Please design the body that holds a rover's front wheel bearings and gearmotor. Zero is the gearhead's mounting face, and plus is outward, towards the wheel.

The gearhead is 42 mm across and lies behind zero. It has a 24 mm pilot, 2 mm high, and four M3 threads on a 36 mm circle. Two 6903 bearings (17 x 30 x 7) with a 7 mm spacer between them fill +5 to +26. A seal carrier with a 1 mm spigot closes the end at +27, and its four M3 screws run through to the gearhead. From zero outward, the spokes turn around you in a 51 mm bore.

The supporting ring's face is at -70: 62 mm outside, 46 bore, with four M4 screws on a 53 mm circle reaching 9 mm past it. The wheel brings 221 N at +13, and 177 N sideways 113 mm below the axis. Dusty; four a year.

Alignment between gearhead and bearings matters most, so the 24 mm pilot and the 30 mm bearing seat are bored in one set-up in a turned 6061 body. A 5 mm wall between them carries the gearhead on one side and the inner bearing on the other.

The nose is 48 mm across and runs 1.5 mm inside the turning spokes, a narrow gap that keeps coarse dirt out. Behind it the same diameter continues as a tube bored 42.6 for the gearhead, with a 2.7 mm wall. At the flange the wheel's loads add up to about 36 N m, only 9 MPa on 4,120 mm³, so the wall is stiff rather than highly stressed.

A 62 mm flange, 9 mm thick, gives the M4 screws their full thread, and a 3 mm spigot centres it in the ring. Four 3.4 mm holes beside the bearings pass the long M3 screws.

CAD program (CadQuery, mm):

```python
"""Front drive housing."""

from math import cos, dist, radians, sin
import cadquery as cq

EDGE = 0.5  # lead-in chamfer
SLIP = 0.04  # taken off a spigot or spacer that slides into a bore
CLEAR = {3: 3.4, 4: 4.5, 5: 5.5, 6: 6.6, 8: 9}
ROCKER_Y = 226
BOGIE_Y = 258
FITTING_T = 32
MOUNT_D = 62
MOUNT_BORE = 46
GEAR_Y = 312
GEAR_PILOT = 24
GEAR_CIRCLE = 36
WHEEL_BEARING = (17, 30, 7)  # 6903
HOUSING_D, HOUSING_BORE, HOUSING_WALL, HOUSING_FLANGE, HOUSING_SPIGOT, BEARING_GAP = 48, 42.6, 5, 9, 3, 7
STACK_TOP = HOUSING_WALL + 2 * WHEEL_BEARING[2] + BEARING_GAP
CARRIER_SPIGOT = 1
DRIVE_CIRCLE = 53
MOUNT_Z = {"front": ROCKER_Y - GEAR_Y, "bogie": BOGIE_Y - GEAR_Y}


def polar(r, angle):
    return r * cos(radians(angle)), r * sin(radians(angle))


def ring(d, count, start=0):
    """Points on a bolt circle."""
    return [polar(d / 2, start + 360 * k / count) for k in range(count)]


GEAR_HOLES = ring(GEAR_CIRCLE, 4, 45)
DRIVE_HOLES = ring(DRIVE_CIRCLE, 4, 45)


def profile(*points):
    """Half section of a round piece: (radius, z), or (radius, z, chamfer)."""
    corners = []
    for before, p, after in zip(points[-1:] + points[:-1], points, points[1:] + points[:1]):
        if len(p) == 2:
            corners.append(p)
        else:
            corners += [tuple(a + (b - a) * p[2] / dist(p[:2], q[:2]) for a, b in zip(p[:2], q[:2])) for q in (before, after)]
    return cq.Workplane("XZ").polyline(corners).close()


mount_z = MOUNT_Z["front"]

back, nose = mount_z + FITTING_T / 2, STACK_TOP + CARRIER_SPIGOT
spigot, seat = (MOUNT_BORE - SLIP) / 2, WHEEL_BEARING[1] / 2
housing = profile(
    (HOUSING_BORE / 2, back - HOUSING_SPIGOT, 0.3), (spigot, back - HOUSING_SPIGOT, EDGE), (spigot, back), (MOUNT_D / 2, back, EDGE),
    (MOUNT_D / 2, back + HOUSING_FLANGE, EDGE), (HOUSING_D / 2, back + HOUSING_FLANGE), (HOUSING_D / 2, nose, EDGE), (seat, nose, EDGE),
    (seat, HOUSING_WALL), (GEAR_PILOT / 2, HOUSING_WALL), (GEAR_PILOT / 2, 0, EDGE), (HOUSING_BORE / 2, 0),
).revolve(360, (0, 0, 0), (0, 1, 0))
housing = housing.cut(cq.Workplane("XY").pushPoints(GEAR_HOLES).circle(CLEAR[3] / 2).extrude(nose))
housing = housing.cut(cq.Workplane("XY", origin=(0, 0, back)).pushPoints(DRIVE_HOLES).circle(2).extrude(HOUSING_FLANGE))

result = housing
```
